Please design the inner half of the cover for a robot's right forearm. Let s run from the elbow axis to the hand, and w outward from the upper arm's inner face.

An upper-arm link turns against it with its face at w = 4. It has a 32 mm end radius and carries a pivot collar and an 8 mm stop pin, 22 mm from the axis, that reach into the forearm. Inside, a bearing plate starts at w = 6.1; it has a 31 mm end radius, is 62 mm wide and runs to s = 67. The forearm's load-bearing plate lies at w = 40.5 to 46.5, with 3.4 mm holes at s = 82, 160 and 236. The outer cover half begins at w = 46, the hand at s = 290. The upper arm's own cover ends 40 mm from the elbow axis; the last 46 mm of its front are a soft flap, which the bending forearm folds inward.

A servo lead with a 9 × 4 mm plug enters near the elbow. The joint bends 110°, and no finger may get in. The cover carries no arm load. Five a year.

A closed, curved skin with tubes inside, five times a year, is work for sintered PA12, painted white. The wall is 2 mm. The elbow end is round, 34 mm in radius about the axis, so at the back the gap to the upper arm stays the same as the arm bends. At the front the forearm's flank does close on the upper arm: there the soft flap gives way, and the hard edge behind it stays 25 mm clear.

Near the elbow the face is set back to w = 5, which leaves 1 mm to the turning link. Over the bearing plate the wall is thinned to 1 mm to fit between the two. A 54 mm opening lets pivot and stop pin through; the link's 32 mm end covers it.

Three tubes run in to the load-bearing plate. They sink the screws, which pass a 3 mm floor and the plate into the other cover half, and soft plugs close them. The lead enters through a slot 10 mm long and 4.6 mm wide: the plug passes it flat, and the 5.6 mm test finger for small children does not. A round hole of 11 mm, just enough for the plug's 9.8 mm diagonal, would keep out an adult's finger but let in a small child's, which the brief does not allow. The slot's corners are square, as round ends would catch the corners of the plug.

CAD program (FreeCAD, mm):

```python
"""Right forearm shell."""

import math
import FreeCAD as App
import Part
from FreeCAD import Vector

UP = Vector(0, 0, 1)
FAR = 700  # larger than any piece that it trims


def polar(radius, angle):
    return Vector(radius * math.cos(math.radians(angle)), radius * math.sin(math.radians(angle)), 0)


CLEAR = {2.2: 2.6, 2.9: 3.4, 3: 3.4, 4: 4.5, 5: 5.5, 6: 6.6}  # clearance holes, ISO 273
TUBE_D = 10
TUBE_BORE = 6.6
TUBE_FLOOR = 3
PLAY = 0.3  # between printed pieces
LARGE_SERVO = dict(length=65, width=30, above=12, below=36, axis=16, ears=84, pitch=(75, 18), screw=4, horn=20)
FOREARM = 335
ARM_WALL = 2
LINK_T = 2
ARM_EDGE = 3
OUTER_LINK_W = 68
FORE_INNER, FORE_ROOT, FORE_SPLIT = 3, 5, 46  # w of the forearm's faces
ROOT_R, FORE_STEP, FORE_HALF, WRIST_S, HAND_R = 34, 45, 40, 290, 35
FORE_CORNER_R = 20
FORE_LEAD_SLOT, FORE_LEAD_ANGLE, FORE_LEAD_W = (4.6, 10), 125, 24  # the slot's width, along w, and its length: the plug passes flat, a child's finger does not
FORE_FIXES = [(s, 0) for s in (82, 160, 236)]
FORE_LINK_T = 6
INNER_BEARING = (15, 17.9, 24, 5, 26, 1.1)
PIN_COLLAR_T = 1
CUP_FLOOR = 1.5
ELBOW_PLATE_R = 31
ELBOW_PLATE_END = 67
ELBOW_STOP_R = 22
ELBOW_STOP_D = 8
ELBOW_SEAT_W = ARM_WALL + LINK_T + PIN_COLLAR_T
INNER_PLATE_W = ELBOW_SEAT_W + INNER_BEARING[5]
ELBOW_SERVO_W = OUTER_LINK_W - CUP_FLOOR - LARGE_SERVO["horn"]
FORE_LINK_AT = ELBOW_SERVO_W - FORE_LINK_T


def rod(diameter, z0, z1, place=(0, 0)):
    """A cylinder from z0 to z1 at a place."""
    return Part.makeCylinder(diameter / 2, z1 - z0, Vector(place[0], place[1], z0))


def block(x, y, z):
    """A box between two values on each axis."""
    return Part.makeBox(x[1] - x[0], y[1] - y[0], z[1] - z[0], Vector(x[0], y[0], z[0]))


ALL = (-FAR, FAR)


def elbow_plate(grow, w, thickness):
    radius, end = ELBOW_PLATE_R + grow, ELBOW_PLATE_END + grow
    low, high = Vector(0, -radius, w), Vector(0, radius, w)
    outline = Part.Wire([
        Part.makePolygon([low, Vector(end, -radius, w), Vector(end, radius, w), high]),
        Part.Arc(high, Vector(-radius, 0, w), low).toShape(),
    ])
    return Part.Face(outline).extrude(UP * thickness)


def forearm_outline(inset, w):
    """The forearm from the side, up to the knuckle."""
    knuckle = FOREARM - HAND_R
    corner = Vector(FORE_STEP, FORE_HALF, 0)
    # outward normals of the two straight sides that meet at the corner
    angle = math.atan2(FORE_HALF, FORE_STEP) + math.acos(ROOT_R / corner.Length)
    n1 = polar(1, math.degrees(angle))
    n2 = Vector(FORE_HALF - HAND_R, knuckle - FORE_STEP, 0).normalize()
    middle = corner - (n1 + n2) * (FORE_CORNER_R / (1 + n1.dot(n2)))
    radius = FORE_CORNER_R - inset

    upper = [
        n1 * (ROOT_R - inset),
        middle + n1 * radius,
        middle + (n1 + n2).normalize() * radius,
        middle + n2 * radius,
        Vector(knuckle, HAND_R, 0) - n2 * inset,
    ]
    a, b, c, d, e = [Vector(p.x, p.y, w) for p in upper]
    a2, b2, c2, d2, e2 = [Vector(p.x, -p.y, w) for p in upper]
    return Part.Face(Part.Wire([
        Part.LineSegment(e, d).toShape(),
        Part.Arc(d, c, b).toShape(),
        Part.LineSegment(b, a).toShape(),
        Part.Arc(a, Vector(inset - ROOT_R, 0, w), a2).toShape(),
        Part.LineSegment(a2, b2).toShape(),
        Part.Arc(b2, c2, d2).toShape(),
        Part.LineSegment(d2, e2).toShape(),
        Part.LineSegment(e2, e).toShape(),
    ]))


def forearm_room(inset):
    room = forearm_outline(inset, FORE_INNER + inset).extrude(UP * FORE_SPLIT)
    return room.cut(block((-FAR, FORE_STEP + inset), ALL, (0, FORE_ROOT + inset)))


def forearm_skin():
    skin = forearm_outline(0, FORE_INNER).extrude(UP * (FORE_SPLIT - FORE_INNER))
    edges = [e for e in skin.Edges
             if abs(e.CenterOfMass.z - FORE_INNER) < 1e-4 and e.CenterOfMass.x < WRIST_S]
    skin = skin.makeFillet(ARM_EDGE, edges)
    skin = skin.cut(block((-FAR, FORE_STEP), ALL, (0, FORE_ROOT)))  # set back for the inner link
    return skin.cut(forearm_room(ARM_WALL))


def make_forearm_shell():
    shell = forearm_skin().common(block((-FAR, WRIST_S), ALL, (0, FORE_SPLIT + 1)))

    # tubes that sink the screws, from the shell's face to the plate that it is screwed against
    shell = shell.multiFuse([rod(TUBE_D, FORE_INNER + 1, FORE_LINK_AT, p) for p in FORE_FIXES]).removeSplitter()
    for place in FORE_FIXES:
        shell = shell.cut(rod(TUBE_BORE, FORE_INNER, FORE_LINK_AT - TUBE_FLOOR, place))
        shell = shell.cut(rod(CLEAR[2.9], FORE_INNER, FORE_LINK_AT, place))

    shell = shell.cut(elbow_plate(PLAY, FORE_ROOT + ARM_WALL / 2, ARM_WALL))
    shell = shell.cut(rod(2 * ELBOW_STOP_R + ELBOW_STOP_D + 2, 0, INNER_PLATE_W))

    width, length = FORE_LEAD_SLOT
    slot = block((0, FAR), (-length / 2, length / 2),
                 (FORE_LEAD_W - width / 2, FORE_LEAD_W + width / 2))  # square corners, for those of the plug
    slot.rotate(Vector(0, 0, 0), UP, FORE_LEAD_ANGLE)
    return shell.cut(slot).removeSplitter()


result = make_forearm_shell()
Part.show(result)
```
